- Covers the rear of the elbow motor on a welding robot, against spatter, dust and knocks.
- Datum: the motor's axis, at the machined rim of the elbow casting.
- The rim's outline is a 169 mm square with corners of 68 mm radius. It has four M5 threads at ±57 mm both ways.
- The motor stands out of the rim: 90 mm square up to 30 mm high, then 63 mm round up to 60 mm.
- Its angled plug reaches 66 mm from the axis, 45 mm above the rim.
- The plug's lead is 11 mm thick and runs back into the casting beside the motor, so it needs no way out through the cover.
- No load beyond its own weight and the arm's jolts.
- Must come off for access to motor and plug.
- Needed: 12 a year.

Twelve covers a year don't pay for a mould, and the shape has bosses inside and leaning walls. It is sintered from PA12 powder, which needs neither tooling nor supports, and dyed.

The cap is 80 mm high with 3 mm walls, so its roof clears the motor by 17 mm. It starts flush with the rim. The sides lean in by only 4 mm over the first 44 mm, which keeps them off the plug. Above that they slope in by another 30 mm to a smaller top.

Four bosses run from the rim up into the sloping wall and join it. Each has a deep counterbore that leaves 8 mm under the screw's head. Short M5 screws then clamp a solid foot close to the rim, and not a tall plastic column.

The part in OpenSCAD (millimetres):

```openscad
// Elbow cap.

$fn = 192;
eps = 0.01;

DRAFT = tan(1.5);
CLEARANCE = 5.5;  // M5
COUNTERBORE = 10;
CAP_WALL = 3;

corners = [[16, 16, 70], [-16, 16, 70], [-16, -16, 70], [16, -16, 70]];  // x, y, radius
drum_rim = 60;
cap = 80;
screws = [57, 57];
seat = 8;  // under the screw heads

rim = drum_rim * DRAFT;
knee = cap - 36;

// The hull round the corners, through stations [z, inset].
module tapered(stations) {
    hull()
        for (c = corners)
            translate([c[0], c[1], 0])
                rotate_extrude()
                    polygon(concat(
                        [[0, stations[0][0]]],
                        [for (s = stations) [c[2] - s[1], s[0]]],
                        [[0, stations[len(stations) - 1][0]]]
                    ));
}

module screw_bosses() {
    for (x = [-screws[0], screws[0]], y = [-screws[1], screws[1]])
        translate([0, 0, -1])
            linear_extrude(cap + 2)
                hull()
                    for (run = [1, 1.3])
                        translate([run * x, run * y])
                            circle(8);
}

module cap_holes() {
    for (x = [-screws[0], screws[0]], y = [-screws[1], screws[1]])
        translate([x, y, 0]) {
            translate([0, 0, -1])
                cylinder(d = CLEARANCE, h = seat + 2);
            translate([0, 0, seat])
                cylinder(d = COUNTERBORE, h = cap - seat + eps);
        }
}

difference() {
    tapered([[0, rim], [knee, rim + 4], [cap, rim + 34]]);
    difference() {
        tapered([
            [-eps, rim + CAP_WALL],
            [0, rim + CAP_WALL],
            [knee - 1, rim + 4 + CAP_WALL],
            [cap - CAP_WALL, rim + 32.5 + CAP_WALL]
        ]);
        screw_bosses();  // screw bosses, run out to the wall
    }
    cap_holes();
}
```
